Design the lower yoke of a three-phase transformer core; we need 600 a year. It closes the flux path under three limbs, each 65 mm wide and 110 mm deep, at x = -130, 0 and 130. Each limb brings a peak flux of 11.5 mWb at 50 Hz. The limbs' ends will be cut to suit your joints.

The datum is the middle of the yoke's underside, with z up. Six clamping studs in 7.5 mm insulating tubes cross the core from front to rear at x = ±25, ±105 and ±155, z = 22. An earthing strip, 16 mm wide and 0.5 mm thick, enters from below at x = 0, 50 mm in front of mid-depth, and rises 23 mm.

The core is varnished and baked, and works in dry air. There is no money for large punching dies.

The flux settles the height. At 65 mm, with 96% steel in a 110 mm stack, 11.5 mWb gives 1.67 T, which suits grain-oriented steel with the grain along the yoke.

Straight 0.35 mm strips are sheared, notched and holed on a cutting line, then stacked in a jig, so no large die is needed. The ends are 45° mitres and the middle limb gets a V-notch, so the flux turns the corner at the joint. Alternate 2 mm packets have their cuts set over by 5 mm, which makes the joints overlap.

The yoke is 325 mm long, flush with the outer limbs. Four 8.5 mm holes pass the inner tubes. The studs at ±155 lie beyond the mitres and go through the limbs' tips. Beside a hole 56.5 mm of height is left, so the flux density there can reach 1.9 T; I accept that locally. A 16 x 0.5 mm gap between sheets takes the earthing strip.

The part in CadQuery (millimetres):

```python
"""Lower yoke."""

import cadquery as cq

SIDES = (-1, 1)
PITCH, STACK = 130, 110
LIMB = 65  # width of limbs and lower yoke, for 1.67 T
LIMB_X = (-PITCH, 0, PITCH)
CORE_L = 2 * PITCH + LIMB
CORE_Z = 4
PACKETS = 55
LAP = 5  # all mitres are 45 degrees; those of every other packet are set over by this
LOWER_H = 40
STUD_INSET = 18
STUD_H = LOWER_H - STUD_INSET
YOKE_STUD_OFFSET = 25
YOKE_STUD_X = [x + s * YOKE_STUD_OFFSET for x in LIMB_X for s in SIDES]
YOKE_HOLE = 8.5
STRAP_T, STRAP_W, STRAP_Y, STRAP_Z, STRAP_H = 0.5, 16, 50, 2, 25


def laced(outline):
    """A stack of sheared strips, whose outline depends on how far the packet's mitres are set over."""
    packets = [
        cq.Workplane("XZ", origin=(0, STACK * (0.5 - n / PACKETS), 0))
        .polyline(list(dict.fromkeys(outline(LAP * (n % 2)))))
        .close()
        .extrude(STACK / PACKETS)
        .val()
        for n in range(PACKETS)
    ]
    return cq.Workplane("XY").newObject(packets).combine()


def yoke(length, h, holes):
    w, end, corner = LIMB / 2, length / 2, PITCH - LIMB / 2
    stack = laced(lambda lap: [
        (-end, 0), (-end, h - (end - corner - lap)), (-corner - lap, h), (lap - w, h), (0, h - w + lap),
        (w - lap, h), (corner + lap, h), (end, h - (end - corner - lap)), (end, 0),
    ])
    studs = cq.Workplane("XZ").pushPoints(holes).circle(YOKE_HOLE / 2).extrude(STACK, both=True)
    return stack.cut(studs)


# two sheets part for the core strap
strap = (
    cq.Workplane("XY")
    .box(STRAP_W, STRAP_T, STRAP_H, centered=(True, True, False))
    .translate((0, -STRAP_Y, STRAP_Z - CORE_Z))
)

result = yoke(CORE_L, LIMB, [(x, STUD_H) for x in YOKE_STUD_X[1:-1]]).cut(strap)
```
